- Top half of a folding propeller's hub; it ties the upper ends of the two blade pivots together.
- Pivots: 4 mm shoulder screws, 56 mm apart, with 7 mm heads that bear on this part.
- It rests on two plastic washers, 12 mm across, one round each pivot. Between them, 0.3 mm lower, lies the top of a round boss, 21 mm across, with an 18 mm pocket. The cap must not be clamped against it.
- Two M3 mounting screws, heads 5.5 across, wait in that pocket 6 mm either side of centre, square to the line of the pivots. A 2.5 mm key has to reach them with the cap on, yet they may not fall out.
- Outward pull at 5,400 rpm: 235 N at each pivot.
- 800 pieces a year, outdoors.

The two pulls oppose each other, so the cap is simply a tie: a flat strip of 2 mm 6061-T6, cut by laser. At the pivot hole the section is (15 - 4.1) x 2 = 21.8 mm², and 235 N gives 11 MPa. The screw bears on the hole's edge with 29 MPa.

The ends are 15 mm wide, so they cover the 12 mm washers fully and press them evenly. The middle swells to 24 mm and closes the pocket.

Both pivot holes are reamed to 4.1 in a jig. Their spacing sets where the blades sit, and an error there would put the propeller out of balance.

The holes over the mounting screws are 4 mm. That passes a 2.5 mm key and stops a 5.5 mm head, so the screws stay captive while the propeller is carried from bench to motor. A 9 x 3 slot lies in each arm.

CAD program (CadQuery, mm):

```python
"""Hub cap."""

import cadquery as cq

M4_FIT = 4.1
HUB_SCREW_Y = 6
BLADE_X = 28
HUB_HOLE_X, HUB_HOLE_D = 6.5, 4
CAP_T, CAP_WIDTH, CAP_MIDDLE_D, CAP_SLOT = 2, 15, 24, (17.5, 9, 3)


def pair(point):
    return [(point[0], -point[1]), point]


def hub_plate(width, middle, thickness):
    return (
        cq.Workplane("XY")
        .slot2D(2 * BLADE_X + width, width)
        .extrude(thickness)
        .union(cq.Workplane("XY").circle(middle / 2).extrude(thickness))
        .edges("|Z")
        .filter(lambda e: abs(e.Center().x) < middle / 2 and abs(e.Center().y) > 1)
        .fillet(6)
    )


BLADE_PINS = [(-BLADE_X, 0), (BLADE_X, 0)]
HUB_SCREWS = pair((0, HUB_SCREW_Y))
HUB_HOLES = [(-HUB_HOLE_X, 0), (HUB_HOLE_X, 0)]

x, length, width = CAP_SLOT
result = (
    hub_plate(CAP_WIDTH, CAP_MIDDLE_D, CAP_T)
    .faces(">Z")
    .workplane(origin=(0, 0, CAP_T))
    .pushPoints(BLADE_PINS)
    .hole(M4_FIT)
    .pushPoints(HUB_SCREWS + HUB_HOLES)
    .hole(HUB_HOLE_D)
    .pushPoints([(-x, 0), (x, 0)])
    .slot2D(length, width)
    .cutThruAll()
)
```
